Cooling air enters a server cabinet through this door, about 300 m³/h, and nothing larger than a 12.5 mm ball may pass. The opening is 600 wide and 1,440 high, and the uprights start 23 mm behind the outer face. Datum is the middle of the face.

The door turns on two 5 mm pins, top and bottom, on an axis 289 to one side and 8 behind the face, and must open 180 degrees. On the other side, 250 out, a swing handle has two threaded barrels, 19 in diameter with flats 16 apart, at 102 and 13 above the middle. Two stiffening tubes, 25 x 15 and 1,429 long, are fixed down the inside, centred 225 out on the pin side and 283.3 on the handle side. Indoor use, 2,000 a year.

The leaf is a shallow tray in 1.2 mm DC01, 594 x 1,434, which leaves 3 mm all round. Its folded rim is 18 deep, inside the 23 available, and stiffens the edges.

The mesh has 7,040 staggered holes of 8 mm at 9.5 pitch. That is 64% open, with webs of 1.5 mm, wider than the sheet is thick. The open area is 0.35 m², so 300 m³/h passes at only 0.24 m/s. Solid borders of about 85 mm at the sides leave flat metal for the handle and both tubes.

The pin holes are 5.3, in the top and bottom rims. The handle's holes are 19.2 with flats 16.2 apart, so the barrels can't turn. A cluster tool punches the mesh, the sheet is flattened and folded, and the tubes are welded in before powder coating.

The part in CadQuery (millimetres):

```python
"""Front door. The origin is the middle of the outer face; x upward, y toward the pins, z inward."""

import cadquery as cq

BASE_H = 40
FRAME_H = 1440
DOOR_T = 1.2
SEAM = 0.3  # gap at folded corners, which stay unwelded
MESH_D, MESH_PITCH, MESH_STEP = 8, 9.5, 8.25  # staggered holes, 64% open
DOOR_MESH = (160, 44)
CASTOR_H = 100
BAR_T = 6
BASE_Z = CASTOR_H + BAR_T
FRAME_Z = BASE_Z + BASE_H
MID_Z = FRAME_Z + FRAME_H / 2
DOOR_W, DOOR_D, DOOR_GAP = 594, 18, 3
DOOR_H = FRAME_H - 2 * DOOR_GAP
PIN_HOLE = 5.3
PIN_IN = 8
PIN_X = DOOR_W / 2 - PIN_IN
LOCK_D = 19
LOCK_FLAT = 16
LOCK_PLAY = 0.2
LOCK_X = 250
LOCK_Z = 968
HANDLE_DROP = 89


def row(count, pitch):
    return [(k - (count - 1) / 2) * pitch for k in range(count)]


def staggered(rows, holes):
    return [(x, y + MESH_PITCH * (k % 2 - 0.5) / 2) for k, x in enumerate(row(rows, MESH_STEP)) for y in row(holes, MESH_PITCH)]


REAR_LOCKS = [(LOCK_Z - MID_Z, -LOCK_X)]
FRONT_LOCKS = REAR_LOCKS + [(LOCK_Z - HANDLE_DROP - MID_Z, -LOCK_X)]


def folded(t, length, plane, span, high):
    """A folded channel, with an inside radius of one thickness."""
    u = span / 2
    return (
        cq.Workplane(plane)
        .moveTo(-u, high)
        .lineTo(-u, 2 * t)
        .tangentArcPoint((2 * t, -2 * t))
        .lineTo(u - 2 * t, 0)
        .tangentArcPoint((2 * t, 2 * t))
        .lineTo(u, high)
        .lineTo(u - t, high)
        .lineTo(u - t, 2 * t)
        .tangentArcPoint((-t, -t))
        .lineTo(-u + 2 * t, t)
        .tangentArcPoint((-t, t))
        .lineTo(-u + t, high)
        .close()
        .extrude(length / 2, both=True)
    )


def pan(t, length, width, high):
    """A tray on z = 0, long in x, whose end walls close the corners."""
    walls = (
        cq.Workplane(origin=(0, 0, 2 * t))
        .rarray(length - t, 1, 2, 1)
        .box(t, width, high - 2 * t, centered=(True, True, False))
    )
    ends = folded(t, width - 4 * t, "XZ", length, high).union(walls)
    reliefs = cq.Workplane().rarray(length, 1, 2, 1).box(4 * t, 2 * width, 4 * t)  # corner reliefs
    return folded(t, length - 2 * t - 2 * SEAM, "YZ", width, high).cut(reliefs).union(ends)


def lock_hole(play=LOCK_PLAY):
    return cq.Sketch().circle((LOCK_D + play) / 2).rect(LOCK_FLAT + play, 2 * LOCK_D, mode="i")


def perforated(blank, t, rows, holes):
    """Puts a staggered field of holes in the middle of a sheet on z = 0, a quarter of a row at a time."""
    length = holes * MESH_PITCH / 4
    strip = (
        cq.Workplane()
        .rect(MESH_STEP, length)
        .pushPoints([(0, y) for y in row(holes // 4, MESH_PITCH)])
        .circle(MESH_D / 2)
        .extrude(t)
        .val()
    )
    field = cq.Workplane().pushPoints(staggered(rows, 1)).box(MESH_STEP, holes * MESH_PITCH, 4 * t)
    strips = (
        cq.Workplane()
        .pushPoints([(x, y + dy) for x, y in staggered(rows, 1) for dy in row(4, length)])
        .eachpoint(lambda loc: strip.moved(loc))
    )
    return blank.cut(field).union(strips, clean=False, glue=True)


locks = cq.Workplane().pushPoints(FRONT_LOCKS).placeSketch(lock_hole()).extrude(DOOR_T)
pins = cq.Workplane("YZ").moveTo(PIN_X, PIN_IN).circle(PIN_HOLE / 2).extrude(DOOR_H, both=True)
leaf = pan(DOOR_T, DOOR_H, DOOR_W, DOOR_D).cut(locks).cut(pins)

result = perforated(leaf, DOOR_T, *DOOR_MESH)
```
